- Carries a docking hook and turns it through 105° from a worm wheel. Hook and wheel must keep a fixed angle to each other.
- Positions run along the pivot from the wheel's middle.
- Wheel: 3 mm wide, 3 mm bore with a flat 1.0 mm from the axis.
- Bronze block round the wheel: 5.5 mm wide, 3.00 mm bore, with a 3.2 mm slot for the wheel. The pivot is slid in from the hook's side.
- Hook: acetal, 5 mm wide, middle at 7 mm, with a 3.00 mm square hole. It is put on from the far end.
- Far end: rests in a plastic seat, 3.4 mm wide, from 10.25 to 13.2 mm.
- Between block and hook there is room for 5.4 mm diameter.
- Loads: 27 N across the pivot at the hook; 0.12 N m of turning, which is all that the drive gives, when one hook jams alone.
- Two to a robot, 100 a year.

Everything slides on from one end or the other, so the pivot steps up once, to a 5 mm collar between block and hook. The collar runs from 2.85 to 4.5 mm: it stays 0.1 mm off the block and gives the hook a stop.

I turn journals and collar in one chucking from 303 stainless, which cuts easily, at 2.97 mm for the 3.00 mm bore. Then the square and the flat are milled, one clocked on the other. That sets the hook's angle to the wheel with no adjustment.

The square is 3.03 mm and presses into the acetal. Its far corners are coned off so that it starts easily. The flat ends 1.6 mm from the wheel's middle, which leaves a full round in the block's wall next to the hook.

Between its two supports, about 9.4 mm apart, the 27 N bends the square to some 14 MPa. A jammed hook's 0.12 N m twists the flatted end to some 36 MPa. Stiffness and fit decide the size, not strength.

The model, in FreeCAD:

```python
"""Hook pivot. A flat for the worm wheel and a square for the hook time the one to the other; the hook is pushed on up to the collar."""

import FreeCAD as App
import Part
from FreeCAD import Vector

PLAY = 0.2  # the wheel's in the block's slot; half of it parts collar and block
LEAD_IN = 0.3  # chamfer on the pivot's ends
SHAFT_D, SHAFT_FLAT = 3, 1  # bore of block and wheel; the wheel's flat, from the axis
HOOK_Y = 7
HOOK_W = 5
PIVOT_END, PIVOT_COLLAR_D, HOOK_SQUARE, HOOK_TIGHT, FINE_PLAY = 13, 5, 3, 0.03, 0.03
FINE_W = 3
WORM_BLOCK_W = 5.5


def about(middle, width):
    return middle - width / 2, middle + width / 2


def block(xs, ys, zs):
    """A box between three pairs of limits."""
    size = [abs(b - a) for a, b in (xs, ys, zs)]
    return Part.makeBox(*size, Vector(min(xs), min(ys), min(zs)))


def turned(outline):
    """A body of revolution about z through (radius, z) corners."""
    points = [Vector(r, 0, z) for r, z in outline]
    section = Part.Face(Part.makePolygon(points + points[:1]))
    return section.revolve(Vector(0, 0, 0), Vector(0, 0, 1), 360)


PIVOT_COLLAR = (WORM_BLOCK_W / 2 + PLAY / 2, HOOK_Y - HOOK_W / 2)
PIVOT_SQUARE_TO, PIVOT_FLAT_TO = HOOK_Y + HOOK_W / 2, (FINE_W + PLAY) / 2


def pivot_profile():
    """(radius, z) from the worm block's far side, past the collar, to the end in the plastic seat."""
    journal, collar, start = (SHAFT_D - FINE_PLAY) / 2, PIVOT_COLLAR_D / 2, -WORM_BLOCK_W / 2
    return [(journal - LEAD_IN, start), (journal, start + LEAD_IN), (journal, PIVOT_COLLAR[0]), (collar, PIVOT_COLLAR[0]), (collar, PIVOT_SQUARE_TO - collar + journal),
            (journal, PIVOT_SQUARE_TO), (journal, PIVOT_END - LEAD_IN), (journal - LEAD_IN, PIVOT_END)]


profile = pivot_profile()
pivot = turned([(0, profile[0][1]), *profile, (0, PIVOT_END)])
pivot = pivot.cut(block((SHAFT_FLAT - FINE_PLAY / 2, SHAFT_D), about(0, SHAFT_D), (profile[0][1], PIVOT_FLAT_TO)))

square = about(0, HOOK_SQUARE + HOOK_TIGHT)
around = Part.makeCylinder(PIVOT_COLLAR_D, HOOK_W, Vector(0, 0, PIVOT_COLLAR[1]))
around = around.cut(block(square, square, (PIVOT_COLLAR[1], PIVOT_SQUARE_TO)))
pivot = pivot.cut(around)

result = pivot
Part.show(result)
```
